A spacecraft's long antenna is held to an aluminium cover by two M3 screws from below, 18 mm apart, which also carry its radio signal. So they pass through 6 mm holes in the cover without touching it. A matching board, 1.6 mm of FR4 and 18 mm wide, lies against the cover's underside.

Design the piece between the board and the screws' spring washers. It has to connect both screws to the bare copper land on the board, and keep the washers from crushing the board into the cover's holes. The washers are 7 mm in diameter and press with 1.1 kN each.

From the midpoint between the screws, the board ends 16 mm to the front, and a connector begins 28 mm to the rear. It works in vacuum and must make contact for years. One is needed.

A 7 mm washer over a 6 mm hole would find only a ring of 10 mm² backed by the cover, and 1.1 kN on that is 108 MPa on the laminate. The plate has to spread the force beyond the hole.

I make it 11 mm wide with round ends centred on the screws. Round each screw that gives 67 mm² of backed board, or about 16.5 MPa. At 1.5 mm thick it bridges the holes, so the board isn't sheared into them.

One plate for both screws, 29 mm long, also ties them together electrically. It ends 1.5 mm short of the board's front edge and well clear of the connector. The holes are 3.2 mm, a close fit on M3.

Brass C260 conducts well and is stiff enough. It is cut by laser, tumbled to take off the burr that would bite into the land, and nickel plated to keep the contact clean.

The part in CadQuery (millimetres):

```python
"""Long feed plate."""

import cadquery as cq

BOARD_HOLE = 3.2
LONG_FEED_SCREWS = [(-9, 0), (9, 0)]  # far apart, against the long blade's moment
FEED_PLATE_W, FEED_PLATE_T = 11, 1.5  # spreads the screws' force to where the cover backs the board
screws = LONG_FEED_SCREWS

(rear, _), (front, _) = screws
result = (
    cq.Workplane("XY")
    .center((rear + front) / 2, 0)
    .slot2D(front - rear + FEED_PLATE_W, FEED_PLATE_W)
    .extrude(FEED_PLATE_T)
    .cut(
        cq.Workplane("XY")
        .pushPoints(screws)
        .circle(BOARD_HOLE / 2)
        .extrude(FEED_PLATE_T)
    )
)
```
